The right-hand lower side panel of a corset that ties a patient's trunk to a powered walking frame.

- Heights are taken from the hip axis, widths from the body's middle.
- The panel follows a trunk form 336 mm wide and 227 mm deep outside, with corners of R92 in front and R56 behind. A matching left panel meets it in front with a 12 mm gap.
- Behind, it is clamped at 106 mm from the middle by M4 screws at heights 86 and 134. A back cushion reaches 93 mm from the middle.
- A 50 mm belt, centred at height 134, is sewn outside it and takes all the pull.
- Another panel begins at height 163. A lining of 8 mm closed-cell foam is glued inside; in front it ends at height 100, at the sides and behind it reaches down to height 20.
- When the patient sits, his thighs rise against the lower front edge, which must give way.
- Worn over clothing; it should breathe.
- 60 a year.

The belt takes the pull, so this panel only has to hold its shape, spread the belt and stay soft. I use a 3 mm nylon spacer knit. The knit breathes, and its lower edge, which is bare in front below 100 mm, folds away when the thigh rises. But no air passes the closed-cell lining, so as drawn more than half of the panel does not breathe. Before it is glued in, the lining must be punched with 4 mm holes every 15 mm, and the glue kept out of them.

The panel is cut flat, about 395 × 140 mm, with sealed edges so that it does not fray. Heat-setting it over a form gives the two rounded corners, and it then stands open while the patient is dressed.

It reaches from 20 to 160 mm above the hip axis, leaving 3 mm to the panel above. Behind, it ends 94 mm from the middle, beside the cushion, with two 4.5 mm holes for the clamp screws.

Three level stitch lines at 26, 66 and 104 mm stay below the belt's lower edge at 109 mm. Upright lines mark the start and middle of each curve.

CAD program (CadQuery, mm):

```python
"""Belly wing right."""

from math import cos, radians, sin
import cadquery as cq

CLEAR = {3: 3.4, 4: 4.5, 5: 5.5, 6: 6.6}  # ISO 273 medium
WEBBING_T = 1.5
BACK_X = 128
BACK_T = 2.5
BEAM_Z = 110
HANDLE_FROM = 85
HANDLE_BLOCK_L = 42
UPRIGHT_Y = HANDLE_FROM + HANDLE_BLOCK_L / 2
BATTEN_LOW = (BEAM_Z - 24, BEAM_Z + 24)
CORSET_HALF, CORSET_FRONT, CORSET_T, CORSET_REAR_R, CORSET_FRONT_R, WING_FROM = 168, -105, 3, 53, 89, 94
WING_GAP = 12
STIFFENER_T = 2
CORSET_FROM = 20
CORSET_WAIST = 163
CORSET_TO = 345
CORSET_BACK = BACK_X - BACK_T - STIFFENER_T - WEBBING_T  # the trunk belts pass between wings and stiffener
BELLY_TO = CORSET_WAIST - 3
SEAM_W = 1.2
SEAM_DEPTH = 0.25
BELLY_SEAMS = (26, 66, 104)

# outer radii and centres of the wing's curves
FRONT_R = CORSET_FRONT_R + CORSET_T
REAR_R = CORSET_REAR_R + CORSET_T
FRONT_CENTRE = (CORSET_FRONT + FRONT_R, CORSET_HALF - FRONT_R)
REAR_CENTRE = (CORSET_BACK - REAR_R, CORSET_HALF - REAR_R)


def polar(centre, r, angle):
    return centre[0] + r * cos(radians(angle)), centre[1] + r * sin(radians(angle))


def wing_layer(t, z0, z1):
    """The outermost t of the wing's thickness, from z0 to z1."""
    return (
        cq.Workplane("XY", origin=(0, 0, z0))
        .moveTo(CORSET_FRONT, WING_GAP / 2)
        .lineTo(CORSET_FRONT, FRONT_CENTRE[1])
        .threePointArc(polar(FRONT_CENTRE, FRONT_R, 135), (FRONT_CENTRE[0], CORSET_HALF))
        .lineTo(REAR_CENTRE[0], CORSET_HALF)
        .threePointArc(polar(REAR_CENTRE, REAR_R, 45), (CORSET_BACK, REAR_CENTRE[1]))
        .lineTo(CORSET_BACK, WING_FROM)
        .lineTo(CORSET_BACK - t, WING_FROM)
        .lineTo(CORSET_BACK - t, REAR_CENTRE[1])
        .threePointArc(polar(REAR_CENTRE, REAR_R - t, 45), (REAR_CENTRE[0], CORSET_HALF - t))
        .lineTo(FRONT_CENTRE[0], CORSET_HALF - t)
        .threePointArc(polar(FRONT_CENTRE, FRONT_R - t, 135), (CORSET_FRONT + t, FRONT_CENTRE[1]))
        .lineTo(CORSET_FRONT + t, WING_GAP / 2)
        .close()
        .extrude(z1 - z0)
    )


def belly_panel():
    holes = (
        cq.Workplane("YZ", origin=(CORSET_BACK, 0, 0))
        .pushPoints([(UPRIGHT_Y, z) for z in BATTEN_LOW])
        .circle(CLEAR[4] / 2)
        .extrude(-CORSET_T)
    )
    return wing_layer(CORSET_T, CORSET_FROM, BELLY_TO).cut(holes)


def quilted(wing, rows):
    """Stitch lines: level ones at the heights of rows, and upright ones at the start and in the middle of the wing's curves."""
    for z in rows:
        wing = wing.cut(wing_layer(SEAM_DEPTH, z - SEAM_W / 2, z + SEAM_W / 2))
    for centre, r, angles in ((FRONT_CENTRE, FRONT_R, (180, 135)), (REAR_CENTRE, REAR_R, (90, 45))):
        for angle in angles:
            seam = (
                cq.Workplane("XY")
                .box(2 * SEAM_DEPTH, SEAM_W, CORSET_TO, centered=(True, True, False))
                .rotate((0, 0, 0), (0, 0, 1), angle)
                .translate((*polar(centre, r, angle), 0))
            )
            wing = wing.cut(seam)
    return wing


result = quilted(belly_panel(), BELLY_SEAMS)
```
